This negative electrode, 3,000 a year, presses on a wet stack of 80 x 135 mm in salt buffer with up to 20% alcohol, carries 2.5 A and warms by up to 60 K. Measured from its middle and working face, it lies in a carrier's bed of 130 x 171 mm, 0.8 mm deep, where rubber will cover 3 mm of its edge and at least 110 x 145 mm must stay bare. Two spring pins, 2.5 mm across, press forward with 1.2 N each at x ±22 on a contact plane at y 91.5, and because the plate moves with the stack's thickness they meet it anywhere from 6.1 to 13.4 mm above the working face; there is room for contacts between the lid's skirt at y 90 and the tray's wall at y 93.5, up to 24.6 mm high.

As the negative electrode it isn't dissolved by the current, so passivated stainless 316 withstands the buffer without a precious coat. Laser cutting and bending make plate and contacts from one 0.8 mm sheet, with no joint to corrode.

The plate is 128 x 169 mm. That leaves 1 mm all round in the bed, while 60 K lengthens it by only 169 x 0.000016 x 60 = 0.16 mm. Its thickness fills the bed flush, and 122 x 163 mm stays bare inside the rubber.

Two tabs, 12 mm wide, are bent up behind it with their rear faces at y 91.5. They stand 19 mm high. The highest pin reaches 13.4 + 1.25 = 14.7 mm and the lowest 6.1 - 1.25 = 4.9 mm, so both stay on flat metal above the bend, which ends at 2.4 mm. A pin at its highest stresses the tab by 1.2 x 13.4 / (12 x 0.8² / 6) = 13 MPa, so it hardly bends.

The inner bend radius is two thicknesses, 1.6 mm. The tabs' corners are rounded, since hands wash the part.

The model, in FreeCAD:

```python
"""Cathode."""

import math

import FreeCAD as App
import Part
from FreeCAD import Vector

PINS_X = (-22, -4.5, 4.5, 22)
PLATE_W, PLATE_L, PLATE_T, PLATE_R, TAB_Y, TAB_BEND, TAB_R = 128, 169, 0.8, 5, 91.5, 1.6, 2.5
CATHODE_TABS = ([PINS_X[0], PINS_X[3]], 12, 19)


def prism(width, length, z0, z1, radius):
    """A block, width x length, from z0 to z1, with rounded upright edges."""
    block = Part.makeBox(width, length, z1 - z0, Vector(-width / 2, -length / 2, z0))
    upright = [e for e in block.Edges if abs(e.CenterOfMass.z - (z0 + z1) / 2) < 1e-4]
    return block.makeFillet(radius, upright)


def bent(y0, y1, height, thickness, width, inner):
    """Sheet from y0 out to y1 and up to height, bent at an inner radius."""
    outer = inner + thickness
    yc, zc = y1 - outer, outer
    c = math.sqrt(0.5)

    def point(y, z):
        return Vector(-width / 2, y, z)

    def bend(radius, start, end):
        return Part.Arc(start, point(yc + radius * c, zc - radius * c), end).toShape()

    a, b = point(y0, 0), point(yc, 0)
    d, e = point(y1, zc), point(y1, height)
    f, g = point(y1 - thickness, height), point(y1 - thickness, zc)
    h, i = point(yc, thickness), point(y0, thickness)
    profile = Part.Wire([
        Part.LineSegment(a, b).toShape(),
        bend(outer, b, d),
        Part.LineSegment(d, e).toShape(),
        Part.LineSegment(e, f).toShape(),
        Part.LineSegment(f, g).toShape(),
        bend(inner, g, h),
        Part.LineSegment(h, i).toShape(),
        Part.LineSegment(i, a).toShape(),
    ])
    return Part.Face(profile).extrude(Vector(width, 0, 0))


def electrode(places, width, height):
    """A plate with contact tabs bent up behind it."""
    plate = prism(PLATE_W, PLATE_L, 0, PLATE_T, PLATE_R)
    tab = bent(PLATE_L / 2, TAB_Y, height, PLATE_T, width, TAB_BEND)
    p = plate.multiFuse([tab.translated(Vector(x, 0, 0)) for x in places]).removeSplitter()
    corners = [e for e in p.Edges
               if abs(e.CenterOfMass.z - height) < 1e-4 and abs(e.Length - PLATE_T) < 1e-4]
    return p.makeFillet(TAB_R, corners)


result = electrode(*CATHODE_TABS)
Part.show(result)
```
